- Job: upper half of a sealed SF6 switch housing; it insulates three 12 kV terminals. 2,000 a year.
- Datum: rotor axis (x 0, h 0) and front mounting face (y 0). Joint plane at h 42.
- Terminals: Ø30 copper stems at y 141, 351 and 561, faces at h 205, inner ends at h 88. Below h 110 each stays bare for the fixed contact that is bolted to it.
- Lower half: M8 bolts at x ±149, y 88.5 to 613.5 in steps of 105, and at x ±50, y 15 and 687. Ø8 dowels at (−149, 141) and (149, 561). Its seal runs on x ±136, y 351 ± 322, corner radius 84.
- Inside: closed blades reach x ±15 and h 84. Earthed blades lie to the left, 30° above horizontal, and need a screen from the live side.
- A bearing at x 0 and an adsorbent pack at x −50, both at y 641 to 655, end at the joint plane and must be held down.
- Loads: 0.04 MPa gauge; full vacuum before filling.
- Indoor air outside, arc products inside.

The shell has to insulate, seal and hold its terminals, so I cast it in epoxy by pressure gelation, straight round the stems. That leaves no bushing joints to leak. The resin's filler must be alumina, as arc products attack silica.

Gas lifts it with about 169,000 mm² × 0.04 MPa = 6.8 kN, or 420 N a bolt. A 16 mm flange that swells round each bolt along its sides carries this, and the dome shape suits the vacuum.

Each terminal stands on a bushing with two sheds, 88 and 108 mm across. They give about 150 mm of surface path down one bushing, so 300 from terminal to terminal. Arched ribs between the poles and two skirts round the dome lengthen the other paths.

Inside, a 5 mm barrier hangs at x −30 beside each pole, 12 mm from the closed blades. Two ribs reach down to the joint plane over bearing and adsorbent.

Sheds and skirts are undercut from above, so the mould halves part sideways. The core draws downward, and barriers and ribs taper by 1° for it.

The four end bolts have plain holes, without the scoops and swellings of the side bolts. Scoops there would cut 3 mm into the dome's ends, and swellings would stand 1.5 mm beyond the flange's ends; either would lock the mould halves, which part to left and right. A 16 mm washer still lies over 1 mm clear of the dome's rounded foot and 5 mm inside the flange's edge.

The part in build123d (millimetres):

```python
"""Upper shell."""

from math import dist
from build123d import *

POLE_PITCH, MID_Y = 210, 351
POLES = [MID_Y + k * POLE_PITCH for k in (-1, 0, 1)]
CLEARANCE = {6: 6.6, 8: 9}
DRAFT = 1  # on the shells
JOINT_H = 42
FLANGE_T = 16
RIM = (158, 349, 92)  # the upper flange: half width, half length, corner radius
BOLT_X, BOLT_PITCH, END_BOLT_X, END_BOLT_Y = 149, 105, 50, 336
BOLT_ROW = [MID_Y + (k - 2.5) * BOLT_PITCH for k in range(6)]
THROUGH_BOLTS = [(s * BOLT_X, y) for s in (-1, 1) for y in BOLT_ROW]
END_BOLTS = [(s * END_BOLT_X, MID_Y + end * END_BOLT_Y) for end in (-1, 1) for s in (-1, 1)]
BOLT_BOSS_D = 29
SCOOP_D = 30
DOWELS, DOWEL = [(-BOLT_X, POLES[0]), (BOLT_X, POLES[-1])], (8, 20)  # they line the upper contacts up with the blades
GATE_Y = 445
GATE_W = 26
GATE_NOTCH = 4
WALL = 8
TUB_HALF_L = 312
REAR_WALL_Y = MID_Y + TUB_HALF_L - WALL
SIEVE_X = -50
DOME = [(JOINT_H + FLANGE_T - 1, 138, 324, 86), (80, 128, 319, 83), (102, 111, 311, 77), (128, 83, 298, 66)]
VAULT = [(JOINT_H, 129, 315, 78), (62, 125, 313, 76), (82, 116, 309, 73), (102, 100, 302, 67), (119, 77, 288, 56)]
VAULT_TOP = [VAULT[-1], (128, 54, 270, 43), (133, 24, 248, 20)]
SKIRTS = [(101, 128, 341, 96, 46), (127, 108, 329, 82, 24)]  # height, half width, half length, corner radius, and the width of the tapered rim
CROWN_H, CROWN_R = 143, 230
CROWN = [(MID_Y - 308, 121), (MID_Y + 308, 121), (MID_Y + 270, CROWN_H, 70), (MID_Y - 270, CROWN_H, 70)]
TALL_ARCH, LOW_ARCH, ARCH_PITCH, ARCH_T = (177, 96), (163, 92), 22, (9, 5)  # height and radius; thickness at root and crest
BARRIER_X, BARRIER_H, BARRIER_L, BARRIER_T = -30, 48, 110, 5  # clear of the blades as they swing past CLOSED and EARTH
TOP_H = 205
BUSHING = [  # radius, height, rounding
    (41, 130), (40, 148, 2), (27, 150, 4),  # collar
    (27, 161, 3), (44, 162.5, 1.2), (44, 165.5, 1.2), (27, 169, 3),  # small shed
    (27, 178, 3), (54, 179, 1.2), (54, 182, 1.2), (24, 190, 3),  # large shed
    (21.5, TOP_H - 1, 7), (0, TOP_H - 1), (0, 130),  # cap
]
STEM_D = 30
STEM_END_R = 88
STEM_STEP_R = 110
STEM_BOSS_R, STEM_BOSS = STEM_STEP_R + 3, (28, 31, 30)  # radius at the face, radius at the root, length
ANCHOR_R, ANCHOR_PITCH, ANCHOR_D, ANCHOR_W, ANCHOR_EDGE = 126, 22, 25, 6, 2
ON_FACE = (Align.CENTER, Align.CENTER, Align.MIN)


def outline(*corners):
    """A flat outline through corners (x, y) or (x, y, radius)."""
    points = [c[:2] for c in corners]
    anticlockwise = sum(a[0] * b[1] - b[0] * a[1] for a, b in zip(points, points[1:] + points[:1])) > 0
    with BuildSketch() as flat:
        Polygon(*(points if anticlockwise else points[::-1]), align=None)
        for x, y, radius in (c for c in corners if len(c) == 3):
            fillet(flat.vertices().sort_by_distance((x, y, 0))[0], radius)
    return flat.sketch


def holes(*groups):
    """Round holes in a flat; each group is (diameter, places)."""
    with BuildSketch() as flat:
        for diameter, places in groups:
            with Locations(*places):
                Circle(diameter / 2)
    return flat.sketch


def end_edge(body, end):
    """The outer edge of a turned body's lower (0) or upper (-1) end."""
    return body.edges().filter_by(GeomType.CIRCLE).group_by(Axis.Z)[end].sort_by(SortBy.RADIUS)[-1]


def across(y):
    """The housing's cross-section plane at y; it faces the front."""
    return Plane.XZ.offset(-y)


def stem_blank(grooves, *end):
    """A terminal stem from its rounded inner end outward. Shallow, rounded grooves anchor it in the resin"""
    rim, root = STEM_D / 2, ANCHOR_D / 2
    floor, mouth = ANCHOR_W / 2, ANCHOR_W / 2 + rim - root
    profile = [(0, STEM_END_R), (rim, STEM_END_R, 3)]
    for z in (ANCHOR_R + k * ANCHOR_PITCH for k in range(grooves)):
        profile += [(radius, z + along, ANCHOR_EDGE) for radius, along in ((rim, -mouth), (root, -floor), (root, floor), (rim, mouth))]
    with BuildPart() as blank:
        with BuildSketch(Plane.XZ):
            add(outline(*profile, *end, (0, end[-1][1])))
        revolve(axis=Axis.Z)
        chamfer(end_edge(blank, -1), 0.5)
    return blank.part


def upper_stem_blank():
    return stem_blank(3, (STEM_D / 2, TOP_H))


def level(h, half_w, half_l, corner):
    """A level section of the housing."""
    with BuildSketch(Plane((0, MID_Y, h))) as section:
        RectangleRounded(2 * half_w, 2 * half_l, corner)
    return section.sketch.face()


def dowel_holes():
    with BuildPart() as room:
        with Locations(*[(x, y, JOINT_H) for x, y in DOWELS]):
            Cylinder((DOWEL[0] + 0.2) / 2, DOWEL[1] + 0.4)
    return room.part


def skirt(h, half_w, half_l, corner, reach):
    """A plate with a drafted rim, whose top falls over that reach."""
    rim = 50
    with BuildPart() as plate:
        with BuildSketch(across(MID_Y)), Locations((half_w, h)):
            add(outline((-rim, -3), (0, -1.5, 1.2), (0, 1.5, 1.2), (-reach, 4), (-rim, 4)))
        sweep(path=level(h, half_w, half_l, corner).outer_wire())
        extrude(level(h - 3, half_w - rim, half_l - rim, corner - rim), amount=7)
    return plate.part


def bow(top, radius, *corners):
    """What stands above the upper skirt of a profile (y, h) that bends across the housing at that radius."""
    with BuildPart() as body:
        with BuildSketch(Plane.YZ):
            add(outline(*corners))
        revolve(axis=Axis((0, 0, top - radius), (0, 1, 0)))
        split(bisect_by=Plane.XY.offset(SKIRTS[1][0]))
    return body.part


def arch(y, top, radius):
    foot, (root, crest) = SKIRTS[1][0] - 2, (thickness / 2 for thickness in ARCH_T)
    return bow(top, radius, (y - root, foot), (y + root, foot), (y + crest, top, 2), (y - crest, top, 2))


def vault():
    """The inside of the upper shell, which the mould's core forms"""
    with BuildPart() as room:
        loft([level(*row) for row in VAULT])
        loft([level(*row) for row in VAULT_TOP])
        # Bosses round the stems
        with Locations(*[(0, y, STEM_BOSS_R) for y in POLES]):
            Cone(*STEM_BOSS, align=ON_FACE, mode=Mode.SUBTRACT)
        # Barriers toward the earth contacts
        with BuildSketch(Plane.XY.offset(BARRIER_H)):
            with Locations(*[(BARRIER_X, y) for y in POLES]):
                SlotOverall(BARRIER_L, BARRIER_T, rotation=90)
        extrude(amount=CROWN_H - BARRIER_H, taper=-DRAFT, mode=Mode.SUBTRACT)
        # Ribs that hold bearing and adsorbent down
        with BuildSketch(Plane.XY.offset(JOINT_H)):
            with Locations(*[(x, REAR_WALL_Y + 10) for x in (0, SIEVE_X)]):
                RectangleRounded(16, 44, 4)
        extrude(amount=CROWN_H - JOINT_H, taper=-DRAFT, mode=Mode.SUBTRACT)
    return room.part


flange_top = JOINT_H + FLANGE_T
with BuildPart() as shell:
    # Flange, swelling round each side bolt; at the end bolts, swellings or scoops would lock the mould halves
    with BuildSketch(Plane.XY.offset(JOINT_H)) as flange:
        with Locations((0, MID_Y)):
            RectangleRounded(2 * RIM[0], 2 * RIM[1], RIM[2])
        add(holes((BOLT_BOSS_D, THROUGH_BOLTS)))
        fillet(flange.vertices().filter_by(lambda v: any(abs(dist((v.X, v.Y), at) - BOLT_BOSS_D / 2) < 0.01 for at in THROUGH_BOLTS)), 10)
        with Locations((-BOLT_X, MID_Y)):
            Rectangle(BOLT_BOSS_D, BOLT_PITCH)  # a land for the serial number
        with Locations((RIM[0] - GATE_NOTCH, GATE_Y)):
            RectangleRounded(GATE_W, GATE_W, 6, align=(Align.MIN, Align.CENTER), mode=Mode.SUBTRACT)
        fillet(flange.vertices().filter_by(lambda v: abs(v.X - RIM[0]) < 0.01 and abs(v.Y - GATE_Y) < GATE_W), 3)
    extrude(amount=FLANGE_T)
    fillet(shell.edges().group_by(Axis.Z)[-1], 2)
    # Dome with two skirts all round, and the crown over them
    loft([level(*row) for row in DOME])
    fillet(shell.edges(Select.NEW), 3)
    for row in SKIRTS:
        add(skirt(*row))
        fillet(shell.edges(Select.NEW), 3)
    add(bow(CROWN_H, CROWN_R, *CROWN))
    fillet(shell.edges(Select.NEW), 20)
    # Between neighbouring poles stands a tall arched rib, with a low one before it
    with Locations(*[(0, MID_Y + s * POLE_PITCH / 2) for s in (-1, 1)]):
        add([arch(0, *TALL_ARCH), arch(-ARCH_PITCH, *LOW_ARCH)])
    fillet(shell.edges(Select.NEW), 3)
    # Bushings
    with BuildPart(mode=Mode.PRIVATE) as bushing:
        with BuildSketch(Plane.XZ):
            add(outline(*BUSHING))
        revolve(axis=Axis.Z)
    with Locations(*[(0, y) for y in POLES]):
        add(bushing.part)
    fillet(shell.edges(Select.NEW), 1.5)
    with Locations(*[(x, y, flange_top) for x, y in THROUGH_BOLTS]):
        Cylinder(SCOOP_D / 2, 2 * FLANGE_T, align=ON_FACE, mode=Mode.SUBTRACT)  # scoops behind the bolt heads
    with Locations(*[(x, y, flange_top) for x, y in THROUGH_BOLTS + END_BOLTS]):
        Hole(CLEARANCE[8] / 2, FLANGE_T)
    add(dowel_holes(), mode=Mode.SUBTRACT)
    add(vault(), mode=Mode.SUBTRACT)
    with Locations(*[(0, y) for y in POLES]):
        add(upper_stem_blank(), mode=Mode.SUBTRACT)

result = shell.part
```
